This piece carries the tyre of a mower's driven wheel and passes the drive to it; 40,000 are needed a year. Positions run along the axle from the mower's middle. A steel hub drives it: a hexagon 22 mm across flats, its corners rounded to 1 mm, from 175.5 to 191 mm, with a 28 mm flange at the inner end and a 30 mm clamping washer at the outer. The rubber tyre is stretched on at 90 mm radius from 154.5 mm, and its side lip lies against a face at 194.5 mm. An outer cover takes four 3.9 mm thread-forming screws on a 117 mm circle and seats at 194 mm. A closing ring of 86 mm radius is welded in between 152 and 156 mm. Inside stands a fixed drum, 60 mm in diameter, that ends at 160 mm, with a 35 mm nose to 171 mm. Torque peaks at 7 N m and shocks at about 150 N. Expect mud and wound-up grass.

Torque enters at a small hexagon and leaves at a large tyre. A 4 mm web joins the two, with 16 ribs on each side, staggered by half a pitch. PBT-GF30 is stiff and keeps its fit in the wet, and a plain two-plate mould forms the whole shape.

The hexagonal bore is 15.5 mm long and 0.35 mm wider than the hub at the flange; draft narrows that to under 0.1 mm at the outer end. The hub is straight, so the load comes on at that end first. At 7 N m each flat carries about 300 N on half its width, 5.8 mm. If only the last 2 mm bear, that is roughly 26 MPa on average and twice that at the corners. The plastic, with a strength of about 130 MPa, bears this without a metal liner, though it will bed in there and gain a little play.

Glass-filled plastic cracks from sharp corners, so the bore's corners are rounded: to 0.65 mm at the flange, which the draft narrows to 0.5 mm at the outer end, where the load comes on. The hub's corners, rounded to 1 mm, still clear them there by about 0.1 mm.

Rubber on a smooth barrel could creep round, so eight keys, 4 mm wide and 1.5 mm proud, hold the tyre; each takes about 10 N. A flange of 93 mm radius stops it on the inner side. A ring stands round the fixed drum with about 3.4 mm of room and overlaps it by 4 mm, as a labyrinth against grass. Four bosses take the cover's screws.

The model, in CadQuery:

```python
"""Rim."""

import math
import cadquery as cq

DRAFT = 1
PIN_DRAFT = 0.55
COVE = 1.5
PILOT = 3.1
TYRE_X = (154.5, 201.5)
TREAD_R = 96
RIM_R, RIM_WEB, RIM_KEYS, RIM_RIBS, LINER = 90, (174, 178), 8, 16, (152, 156)  # inside the wheel
RIM_END = 194.5
WHEEL_HUB = (22, 28, 175.5)
COVER_SCREW_R = 58.5
COVER_SEAT = 194
HOUSING_D = 60
HUB_END = 191


def tan(degrees):
    return math.tan(math.radians(degrees))


def polar(radius, degrees):
    return radius * math.cos(math.radians(degrees)), radius * math.sin(math.radians(degrees))


def prism(x0, x1, width, z0, z1, draft=DRAFT):
    """A rectangular block from z0 to z1; it narrows on its way by the draft."""
    length, shrink = x1 - x0, 2 * abs(z1 - z0) * tan(draft)
    return (
        cq.Workplane("XY", origin=((x0 + x1) / 2, 0, z0))
        .rect(length, width)
        .workplane(offset=z1 - z0)
        .rect(length - shrink, width - shrink)
        .loft(ruled=True)
    )


def turned(profile):
    """A profile of corners (r, z), revolved about z."""
    return cq.Workplane("XZ").polyline(profile).close().revolve(360, (0, 0), (0, 1))


def post(d, z0, z1, draft=0.6, lead=0.0):
    """A round post or hole, d across at z0, that narrows toward z1 by the draft; lead is a chamfer that widens it at z0."""
    mouth = [(d / 2 + lead, z0), (d / 2, z0 + math.copysign(lead, z1 - z0))] if lead else [(d / 2, z0)]
    return turned([(0, z0), *mouth, (d / 2 - (abs(z1 - z0) - lead) * tan(draft), z1), (0, z1)])


def around(part, radius, count, start=0):
    """Copies of a part, evenly spaced about z."""
    return (
        cq.Workplane("XY")
        .polarArray(radius, start, 360, count)
        .eachpoint(lambda loc: part.val().moved(loc))
    )


def hexagon(across):
    return [polar(across / math.sqrt(3), 60 * k) for k in range(6)]


inner, outer, (across, flange, seat) = TYRE_X[0], RIM_END, WHEEL_HUB


def is_inside_corner(edge):
    """The edges where ribs, rings, posts, hub and wall meet each other or the web."""
    return LINER[1] + 1 < edge.Center().z < HUB_END - 2 and all(
        LINER[1] + 0.25 < p.z < HUB_END - 0.75 and math.hypot(p.x, p.y) > flange / 2 + 1
        for p in (edge.startPoint(), edge.endPoint())
    )


rim = turned([
    (0, seat), (flange / 2 + 0.2, seat), (flange / 2 + 0.6, RIM_WEB[0]), (RIM_R - 3.9, RIM_WEB[0]),
    (RIM_R - 3.6, inner - 2.5), (TREAD_R - 3, inner - 2.5), (TREAD_R - 3.04, inner),
    (RIM_R, inner), (RIM_R - 0.45, outer), (RIM_R - 3.65, outer), (RIM_R - 3.9, RIM_WEB[1]),
    (16, RIM_WEB[1]), (15.7, HUB_END), (0, HUB_END),
])
for r, z in ((HOUSING_D / 2 + 3, LINER[1]), (COVER_SCREW_R - 1.5, LINER[1])):  # grass labyrinth and stiffening ring
    rim = rim.union(turned([(r, RIM_WEB[0]), (r + 0.3, z), (r + 2.7, z), (r + 3, RIM_WEB[0])]))

inner_rib = prism(HOUSING_D / 2 + 4.5, RIM_R - 2, 3, RIM_WEB[0], LINER[1] + 0.5, 0.6)
outer_rib = prism(14.5, RIM_R - 2, 2.8, RIM_WEB[1], HUB_END - 1)
rim = (
    rim.union(around(inner_rib, 0, RIM_RIBS, 180 / RIM_RIBS))
    .union(around(outer_rib, 0, RIM_RIBS))
    .union(around(post(8.6, RIM_WEB[1], COVER_SEAT), COVER_SCREW_R, 4))
)
rim = rim.edges().filter(is_inside_corner).fillet(COVE)

key = prism(-1.5, 1.5, 4, inner, outer - 2.2, 0.5)
rim = rim.union(around(key, RIM_R, RIM_KEYS, 90 / RIM_RIBS))

pilot = post(PILOT, COVER_SEAT, COVER_SEAT - 15, PIN_DRAFT, 0.4)
rim = rim.cut(around(pilot, COVER_SCREW_R, 4))

corners = hexagon(across + 0.35)
socket = cq.Sketch().polygon([*corners, corners[0]]).vertices().fillet(0.65).reset()
rim = rim.cut(
    cq.Workplane("XY", origin=(0, 0, seat)).placeSketch(socket).extrude(HUB_END - seat, taper=0.5)
)  # draft leaves the corners a radius of 0.5 at the outer end

result = rim
```
